Along each side of a switchgear cabinet's roof, a rail joins the front and rear corner posts. The busbars hang from it on cross beams.

- The posts' edges are 1,100 mm apart. Distances are from the front one.
- The rail's outside is flush with the cabinet's side, and its top with the posts' tops.
- The sheet roof lies on it and is screwed down from above, last of all, with M6 screws 28 mm in from the side, at 130, 550 and 970 mm.
- Three beams, 50 mm wide and 50 mm high, meet it at 485, 685 and 885 mm (front edges). Their tops are 4 mm below the roof, their ends 4 mm in from the side.
- In a short circuit the front beam presses this rail down and the rear one lifts it, with 430 N each, or the reverse.
- Condensation occurs.
- Quantity: 800 a year.

The roof wants a level seat and the beams want an upright one, so each rail is a steel angle, 50 x 50 x 4 mm, sawn to 1,100 mm. It is powder coated with the welded frame.

The level leg is on top. The beams fit under it and butt against the hanging leg, so they can be welded along both.

The roof goes on last and from above, when nuts underneath would be awkward to hold. The rail is therefore tapped M6 in three places, and 4 mm of steel gives four turns of thread. The middle hole clears the nearest beam by 12 mm, so its screw has room to come through.

In a short circuit the two forces act 400 mm apart: 430 x 400/1,100 = 156 N at the post, and 156 x 0.51 = 80 N m at the front beam. On 2,570 mm³ that is 31 MPa, far below the steel's 235.

CAD program (build123d, mm):

```python
"""Eave rail, drawn upside down: the roof's seat is z = 0, the cabinet's side is y = 0, and x runs from the rail's middle."""

from build123d import *

DEPTH = 1200
ANGLE, ANGLE_T = 50, 4
ROOF_SCREWS, ROOF_SCREW_IN = (-420, 0, 420), 28
ADD, CUT = Mode.ADD, Mode.SUBTRACT
ORIGIN = [(0, 0)]
SKETCH_PLANES = {"x": (Plane.YZ, Vector(1, 0, 0)), "y": (Plane.XZ, Vector(0, 1, 0)), "z": (Plane.XY, Vector(0, 0, 1))}


def both(size):
    return (-size / 2, size / 2)


def extent(span):
    return span[1] - span[0]


def outline(*corners):
    """A sketch through (u, v) corners; a third number rounds that corner."""
    with BuildSketch() as sketch:
        Polygon(*[corner[:2] for corner in corners], align=None)
        for radius in sorted({corner[2] for corner in corners if corner[2:] and corner[2]}):
            spots = [Vector(corner[:2]) for corner in corners if corner[2:] == (radius,)]
            fillet([v for v in sketch.vertices() if any((Vector(v) - spot).length < 1e-4 for spot in spots)], radius)
    return sketch.sketch


def prism(sketch, axis, span, mode=ADD):
    """Extrudes a sketch along an axis; its (u, v) are (y, z), (x, z) or (x, y)."""
    plane, way = SKETCH_PLANES[axis]
    extrude((Pos(way * min(span)) * plane.location * sketch).faces(), abs(extent(span)), dir=way, mode=mode)


def rounds(d, axis, span, spots=ORIGIN, mode=ADD):
    middle = sum(span) / 2
    with Locations(*[{"x": (middle, u, v), "y": (u, middle, v), "z": (u, v, middle)}[axis] for u, v in spots]):
        Cylinder(d / 2, abs(extent(span)), rotation={"x": (0, 90, 0), "y": (90, 0, 0), "z": (0, 0, 0)}[axis], mode=mode)


def holes(d, axis, span, spots=ORIGIN):
    rounds(d, axis, span, spots, CUT)


def angle_section(u, v):
    """Steel angle with its heel at the origin and legs to u and v."""
    tu, tv = (ANGLE_T if leg > 0 else -ANGLE_T for leg in (u, v))
    return outline((0, 0), (u, 0), (u, tv), (tu, tv), (tu, v), (0, v))


length = DEPTH - 2 * ANGLE
d = 6
spots = [(x, ROOF_SCREW_IN) for x in ROOF_SCREWS]

with BuildPart() as part:
    prism(angle_section(ANGLE, ANGLE), "x", both(length))
    if spots:
        holes(d, "z", (0, ANGLE_T), spots)

result = part.part
```
